- Closes the gearbox in each foot of a toy robot and carries one end of every gear pin and axle. 200,000 a year; one shape for left and right feet.
- Datum: x along the foot, y up from the floor, z along the shafts.
- Case: rim at z 6.7, wall 1.1; outline 12.3 outside the triangle (±33, 15), (0, 45.5), raised to y 7.5 between the axles. Posts for tapping screws of 2.3 at (±25.5, 32).
- Steel pins, 2 across, ending at z 8: (0, 35.4), (0, 22.8), and (13.6, 23.3) or its mirror image.
- Gears on them end at z 0, 3.0 and 2.7.
- Axles: 2.6 journals at (±33, 15), 148 rpm, about 2 N each; wheel hubs start at z 8.35.
- Foot shell: posts meet the gearbox at z 7.9, with 2.55 holes at (±15.5, 39.5).
- Hair and dust must stay out.

One cover for both feet means that it must be symmetrical, so it has a seat for the third pin on both sides and one stays empty.

It is a flat ABS plate, 1.2 thick, moulded and parted at its inner face. A spigot 1.2 deep fits inside the case's wall: it centres the cover and makes a crooked way in for hair.

1.2 mm is too short to hold a pin straight. Each pin therefore gets a boss that reaches inward to 0.2 from its gear, which also sets the gear's end play, and a pip outside that closes the bore.

The axles run in plain bores of 2.75, lengthened to 1.5 by bosses that stop 0.15 short of the wheels. Lead-ins of 0.3 at both ends leave 0.9 of that to bear. 2 N over 2.6 x 0.9 is 0.85 MPa, at 0.02 m/s still light enough for greased ABS. Two pins of 2.4 outside locate the gearbox in the foot.

The part in CadQuery (millimetres):

```python
"""Gear cover."""

from math import acos, atan2, cos, degrees, hypot, radians, sin, tan
import cadquery as cq

DRAFT, RIB_DRAFT = 1, 0.6
RIB = 1.1  # at its tip
PLAY = 0.15  # between mouldings, a side
CLEAR = 2.6
MOTOR_Y, AXLE_X, WHEEL_R = 45.5, 33, 15  # the wheels stand as far apart as the sole allows
MODULE = 0.5
PINION_TEETH = 10
FIRST_TEETH = 30
GEAR_TEETH = 40
TRANSFER_TEETH = 44
BACKLASH = 0.1
GEAR_W, STAGE_Z, STAGE_STEP, END_PLAY = 2.5, -5.8, 3, 0.2
SHAFT_D = 2
RUN_PLAY = 0.15
PIN_L = 16
AXLE_JOURNAL_D = 2.6
CASE_R = 12.3
CASE_HALF = 6.7
CASE_WALL = 1.1
CASE_PLATE = 1.2
CASE_FLOOR = 7.5
CASE_SCREW, CASE_POST, CASE_PIN_D, BEARING_D = (25.5, 32), (15.5, 39.5), 2.4, 6
WHEEL_Z = 8.35


def polar(r, angle, about=(0, 0)):
    return about[0] + r * cos(radians(angle)), about[1] + r * sin(radians(angle))


def both(x, *rest):
    return [(x, *rest), (-x, *rest)]


def turned(points, at=(0, 0)):
    """A half section of (radius, z), revolved about z."""
    return cq.Workplane("XZ").polyline(points).close().revolve(360, (0, 0, 0), (0, 1, 0)).translate((*at, 0))


def post(at, d, root, tip):
    """A boss along z, of diameter d at its tip."""
    return turned([(0, root), (d / 2 + abs(tip - root) * tan(radians(RIB_DRAFT)), root), (d / 2, tip), (0, tip)], at)


def pilot(at, mouth, floor, d):
    """A cored blind hole, with its lead-in; here for the gear pins."""
    step, end = 0.3 if floor > mouth else -0.3, d / 2 - abs(floor - mouth) * tan(radians(RIB_DRAFT))
    return turned([(0, mouth - step), (d / 2 + 0.3, mouth - step), (d / 2 + 0.3, mouth), (d / 2, mouth + step), (end, floor), (0, floor)], at)


CASE_FACE = CASE_HALF + CASE_PLATE


def centres(*teeth):
    return MODULE * sum(teeth) / 2 + BACKLASH


FIRST_AT = (0, MOTOR_Y - centres(PINION_TEETH, FIRST_TEETH))
SECOND_AT = (0, FIRST_AT[1] - centres(PINION_TEETH, GEAR_TEETH))
AXLE_AT = (AXLE_X, WHEEL_R)
FIRST_Z, SECOND_Z, THIRD_Z = (STAGE_Z + k * STAGE_STEP for k in range(3))


def bearing_of(a, b):
    return degrees(atan2(b[1] - a[1], b[0] - a[0]))


def transfer_place():
    """The transfer gear meshes with both the second pinion and the output gear."""
    near, far, span = centres(PINION_TEETH, TRANSFER_TEETH), centres(TRANSFER_TEETH, GEAR_TEETH), hypot(AXLE_X, SECOND_AT[1] - WHEEL_R)
    return polar(near, bearing_of(SECOND_AT, AXLE_AT) + degrees(acos((near ** 2 + span ** 2 - far ** 2) / (2 * near * span))), SECOND_AT)


TRANSFER_AT = transfer_place()
PIN_PLACES = [FIRST_AT, SECOND_AT, *both(*TRANSFER_AT)]  # one case serves both feet


def shaft_bore(d, z0, z1, at=(0, 0)):
    return turned([(0, z0), (d / 2 + 0.15, z0), (d / 2, z0 + 0.3), (d / 2, z1 - 0.3), (d / 2 + 0.15, z1), (0, z1)], at)


def case_face(inset=0):
    """The case's outline, round the axles and the motor, with a notch below."""
    lean = degrees(atan2(AXLE_X, MOTOR_Y - WHEEL_R))  # of the normal to the right flank
    left, top = (-AXLE_X, WHEEL_R), (0, MOTOR_Y)
    foot, notch = WHEEL_R - CASE_R, AXLE_X - 10.75
    notch_foot = notch + 1.25 * (CASE_FLOOR - foot)
    face = (
        cq.Workplane("XY")
        .moveTo(notch_foot, foot)
        .lineTo(AXLE_X, foot)
        .threePointArc(polar(CASE_R, (lean - 90) / 2, AXLE_AT), polar(CASE_R, lean, AXLE_AT))
        .lineTo(*polar(CASE_R, lean, top))
        .threePointArc((0, MOTOR_Y + CASE_R), polar(CASE_R, 180 - lean, top))
        .lineTo(*polar(CASE_R, 180 - lean, left))
        .threePointArc(polar(CASE_R, 180 - (lean - 90) / 2, left), (-AXLE_X, foot))
        .lineTo(-notch_foot, foot)
        .lineTo(-notch, CASE_FLOOR)
        .lineTo(notch, CASE_FLOOR)
        .close()
    )
    return face.offset2D(-inset, "intersection") if inset else face


def case_pins():
    return [turned([(0, CASE_HALF + 1), (CASE_PIN_D / 2, CASE_HALF + 1), (CASE_PIN_D / 2, CASE_FACE + 2.5), (CASE_PIN_D / 2 - 0.3, CASE_FACE + 3), (0, CASE_FACE + 3)], at) for at in both(*CASE_POST)]


def pin_seats(tips):
    """Bosses that end beside each gear, with a pip outside, and their blind bores."""
    floor = PIN_L / 2 + 0.1
    bosses = [post(at, 3.9, CASE_HALF + 1, tip) for at, tip in zip(PIN_PLACES, tips)] + [post(at, 4.3, CASE_HALF + 1, CASE_FACE + 1.2) for at in PIN_PLACES]
    return bosses, [pilot(at, tip, floor, SHAFT_D + 0.02 + 2 * (floor - tip) * tan(radians(RIB_DRAFT))) for at, tip in zip(PIN_PLACES, tips)]


def axle_bearings():
    """Bosses that end beside the wheels' hubs, and their bores."""
    end = WHEEL_Z - PLAY
    return [post(at, BEARING_D, CASE_HALF + 1, end) for at in both(*AXLE_AT)], [shaft_bore(AXLE_JOURNAL_D + RUN_PLAY, CASE_HALF, end, at) for at in both(*AXLE_AT)]


bosses, bores = pin_seats([z + GEAR_W + END_PLAY for z in (SECOND_Z + 0.3, THIRD_Z + 0.3, THIRD_Z, THIRD_Z)])
bearings, journals = axle_bearings()

cover = case_face().extrude(CASE_PLATE, taper=DRAFT).translate((0, 0, CASE_HALF))
spigot = (
    case_face(CASE_WALL + 0.1)
    .extrude(1.2, taper=DRAFT)
    .cut(case_face(CASE_WALL + 0.1 + RIB).extrude(2))
    .mirror("XY")
    .translate((0, 0, CASE_HALF))
)
cover = cover.union(spigot)
for boss in bosses + bearings + case_pins():
    cover = cover.union(boss)

screws = cq.Workplane("XY", origin=(0, 0, CASE_HALF)).pushPoints(both(*CASE_SCREW)).circle(CLEAR / 2).extrude(CASE_PLATE + 1)
for hole in bores + [screws] + journals:
    cover = cover.cut(hole)

result = cover
```
